Your part takes the pitch drive's torque in a robot's wrist and passes it to the plate that carries the hand.

Everything is measured from the pitch axis, which runs along y; the wrist's middle plane is y = 0. The drive's output is a 35 mm flange with its face at y -23.5. It has a 10 mm pilot bore and six M3 threads, 7 deep, on a 27 mm circle. Around it lies a fixed ring with a 36 mm hole, whose outer face is at y -25.5. The hand's plate is 6 mm thick, from x 32 to 38. Its edge is at y -26, with M3 threads at x 35, z ±9.

The joint swings 90 degrees each way and gives 7 N m at peak. A ball bearing on the far side shares the weight but no torque. Two per robot, 200 a year, used indoors.

The output lies 2 mm deep in a fixed ring, so a flat strip cannot reach it. I mill a cheek from 6061 with a raised boss: 35 mm in diameter, which clears the ring's hole by 0.5 mm all round, and 2.5 mm high. That keeps the cheek 0.5 mm off the ring. A 9.96 mm pilot centres it in the output.

Three M3 screws are enough here. At about 2 kN each they hold 3 x 2,000 x 0.15 x 0.0135 = 12 N m by friction, against 7. So there are no dowels.

The arm of the cheek is 3.5 mm thick, which sinks the screw heads. It tapers from 18.5 mm radius at the axis to 29 mm across at the plate. The two front screws are only 18 mm apart and can see 7 / 0.018 = 390 N each. That is above their friction, but their seated heads and shanks carry it. Tumbled and anodised.

The part in OpenSCAD (millimetres):

```openscad
// Wrist drive cheek.

$fn = 96;
eps = 0.01;

CLEAR = 3.4;  // M3
SINK = 2.24;  // ISO 10642 head, in diameters
SLIP = 0.04;  // off a spigot
LEAD_IN = 0.3;
OUTPUT_D = 35;
OUTPUT_PROUD = 1;
OUTPUT_PCD = 27;
PILOT_D = 10;
PILOT_L = 2;
CHEEK_T = 3.5;
CHEEK_R = 18.5;
RING_OUT = 25.5;
RING_FACE = 3;
SMALL_FACE = RING_FACE - RING_OUT - OUTPUT_PROUD;
WRIST_IN = 26;
WRIST_R = 14.5;
WRIST_PLATE_X = 32;
WRIST_PLATE_T = 6;
WRIST_SCREW_Z = 9;
WRIST_FRONT = WRIST_PLATE_X + WRIST_PLATE_T;
WRIST_OUT = WRIST_IN + CHEEK_T;

// Evenly spaced points on a circle.
OUTPUT_THREE = [for (k = [0:2]) OUTPUT_PCD / 2 * [cos(120 * k), sin(120 * k)]];
WRIST_SCREWS = [for (s = [1, -1]) [WRIST_PLATE_X + WRIST_PLATE_T / 2, s * WRIST_SCREW_Z]];

// Children at each [x, z] spot, with their z axis along +y.
module on_y(y, spots = [[0, 0]]) {
    for (p = spots)
        translate([p[0], y, p[1]])
            rotate([-90, 0, 0])
                children();
}

// A round boss, with a lead-in at the tip and its root sunk by eps.
module boss(d, length, lead = 0) {
    translate([0, 0, -eps])
        cylinder(d = d, h = length - lead + eps);
    if (lead > 0)
        translate([0, 0, length - lead - eps])
            rotate_extrude()
                polygon([
                    [0, 0], [d / 2, 0], [d / 2, eps],
                    [d / 2 - lead, lead + eps], [0, lead + eps]
                ]);
}

// A countersunk M3 through hole.
module countersunk(depth) {
    mouth = SINK * 3;
    translate([0, 0, -eps]) {
        cylinder(d = CLEAR, h = depth + 2 * eps);
        cylinder(r1 = mouth / 2 + eps, r2 = CLEAR / 2, h = (mouth - CLEAR) / 2 + eps);
    }
}

// A circle, with tangents to the corners of the front edge.
module lobe() {
    hull() {
        circle(r = CHEEK_R, $fn = 192);
        translate([0, -WRIST_R])
            square([WRIST_FRONT + 1.5, 2 * WRIST_R]);
    }
}

// A cheek's boss and pilot for a module's output.
module drive_hub() {
    on_y(-WRIST_IN)
        boss(OUTPUT_D, WRIST_IN + SMALL_FACE, $fn = 192);
    on_y(SMALL_FACE)
        boss(PILOT_D - SLIP, PILOT_L, LEAD_IN);
}

difference() {
    union() {
        translate([0, -WRIST_IN, 0])
            rotate([90, 0, 0])
                linear_extrude(CHEEK_T)
                    lobe();
        drive_hub();
    }
    on_y(-WRIST_OUT, WRIST_SCREWS)
        countersunk(CHEEK_T);
    on_y(-WRIST_OUT, OUTPUT_THREE)
        countersunk(WRIST_OUT + SMALL_FACE);
}
```
